Right side wall of a shallow supplies drawer, 60,000 a year. Datum: the drawer front's outer face and lower edge, on the drawer's middle plane; x right, y rearward, z up.

- Front: side flange, inner face x 165.5, ends at y 42. Back sheet: y 448.
- Floor sheet: underside z 6.5, edge x 163.5.
- Steel runner to be held: a C open to the right, x 151 to 165.5, z 20.7 to 48.7. Its top presses up with 95 N.
- Glide under the runner's top: two 2.2 mm pegs, located by the runner, pass up at x 161.7, y 396 and 416. Its barb, 8 × 3 mm, hooks into the wall at y 406, z 62.
- Stop catch inside the wall: a wedge 42 × 16 mm stands out from y 348.9 back, centred on z 65. Its 4 mm rivet is at y 419.9 and takes 250 N.

Hands reach over the wall; the case leaves room up to z 91.

Everything here runs lengthwise, so the wall is one section from end to end, punched flat and then roll formed from 0.5 mm DC01. It is 420 mm long, from y 28, and so laps the front's flange by 14 mm for spot welds.

From the bottom up, a 20 mm ledge carries the floor sheet. Then the wall steps in to a channel 28.5 mm high that holds the runner. The runner bears on the channel's roof, and the 0.5 mm left below it takes up tolerance. The top edge, at z 82, is folded over into a 6 mm hem for the hands.

The peg holes are 3.4 mm, well clear, since the runner does the locating. The wedge's window is 44 × 17.5 mm, so the catch can spring in and out without rubbing. At the rivet, 250 N on 4 × 0.5 mm gives 125 MPa of bearing pressure, which this sheet can take.

CAD program (CadQuery, mm):

```python
"""Pencil side right."""

import cadquery as cq

T = 0.5  # sheet of case and drawers
FRONT_W = 332
SIDE_X = FRONT_W / 2 - T
SIDE_Y, SIDE_L, LEDGE, HEM = 28, 420, 20, 6
PENCIL_FLOOR = 6
PENCIL_WALL = 82
PENCIL_RUN = 35
WEB_X = 151
TRAVEL = 310  # three-quarter extension
ROLLER_D = 25
ROLLER_PLAY = 0.6
RUNNER_T = 1.2
RUNNER_GAP = 0.5
RUNNER_H = ROLLER_D + ROLLER_PLAY + 2 * RUNNER_T
PAD_T = 8
TRACK_T = 1.2
TRACK_Y = T + RUNNER_T + PAD_T
CROWN_W = 20
CROWN_Y = TRACK_Y + TRACK_T  # front of the crown of the upright in the case that stops the catch, through a rubber pad
GLIDE_Y = 406
PEG_CLEAR = 3.4
PEG_X = 161.7
PEG_PITCH = 20
ARM_W = 8
ARM_H = 13
BARB_H = 3
BARB_PLAY = 0.4
STOP_Y, STOP_Z = CROWN_Y + CROWN_W + PAD_T + TRAVEL, 30  # its face; its middle above the rollers
WEDGE_L = 42
WEDGE_W = 16
STOP_RIVET = 71
STOP_WINDOW = (WEDGE_L + 2, WEDGE_W + 1.5)
RIVET_HOLE = 4.2


def bent(plane, line, t=T):
    """Section of square-bent sheet that lies to the left of a line; the inside radius is one thickness."""
    points = [cq.Vector(*p) for p in line]
    ways = [(b - a).normalized() for a, b in zip(points, points[1:])]
    near, far = [], []  # start, middle and end of each bend's arcs
    for corner, a, b in zip(points[1:], ways, ways[1:]):
        turn = a.cross(b).z  # 1 to the left, -1 to the right
        r = 2 * t if turn > 0 else t
        centre = corner + (b - a) * r
        for arcs, radius in ((near, r), (far, r - turn * t)):
            arcs.append((centre - b * radius, centre + (a - b).normalized() * radius, centre + a * radius))

    first_left = cq.Vector(-ways[0].y, ways[0].x) * t
    last_left = cq.Vector(-ways[-1].y, ways[-1].x) * t
    back = [(end, middle, start) for start, middle, end in reversed(far)]

    here = points[0]
    section = plane.moveTo(here.x, here.y)
    for arcs, stop in ((near, points[-1]), (back, points[0] + first_left)):
        for start, middle, end in arcs:
            if (start - here).Length > 0.001:
                section = section.lineTo(start.x, start.y)
            section = section.threePointArc((middle.x, middle.y), (end.x, end.y))
            here = end
        section = section.lineTo(stop.x, stop.y)
        if arcs is near:
            here = points[-1] + last_left
            section = section.lineTo(here.x, here.y)
    return section.close()


ROOF = ROLLER_D / 2 + RUNNER_T  # of a side's channel, above the rollers' axes


def side_section(floor, run, *top):
    low, high = run + ROOF - RUNNER_H - RUNNER_GAP, run + ROOF
    x, z = top[-1]
    return [(SIDE_X - LEDGE, floor), (SIDE_X, floor), (SIDE_X, low), (WEB_X, low), (WEB_X, high), (SIDE_X, high),
            *top, (x - 4 * T, z), (x - 4 * T, z - HEM)]


PENCIL_SIDE = side_section(PENCIL_FLOOR, PENCIL_RUN, (SIDE_X, PENCIL_WALL))
PEG_YS = (GLIDE_Y - PEG_PITCH / 2, GLIDE_Y + PEG_PITCH / 2)
BARB_Z, BARB_HOLE = ROLLER_D / 2 + ARM_H + BARB_H / 2, (ARM_W + 2 * BARB_PLAY, BARB_H + 2 * BARB_PLAY)

side = bent(cq.Workplane("XZ", origin=(0, SIDE_Y, 0)), PENCIL_SIDE).extrude(-SIDE_L)

wall = cq.Workplane("YZ", origin=(SIDE_X, 0, PENCIL_RUN))
barb_hole = wall.center(GLIDE_Y, BARB_Z).rect(*BARB_HOLE).extrude(-T)
stop_window = (
    wall.center(STOP_Y + WEDGE_L / 2, STOP_Z)
    .rect(*STOP_WINDOW)
    .extrude(-T)
    .edges("|X")
    .fillet(T)
)
rivet_hole = wall.center(STOP_Y + STOP_RIVET, STOP_Z).circle(RIVET_HOLE / 2).extrude(-T)
peg_holes = (
    cq.Workplane("XY", origin=(0, 0, PENCIL_RUN + ROOF))
    .pushPoints([(PEG_X, y) for y in PEG_YS])
    .circle(PEG_CLEAR / 2)
    .extrude(T)
)

result = side.cut(barb_hole).cut(stop_window).cut(rivet_hole).cut(peg_holes)
```
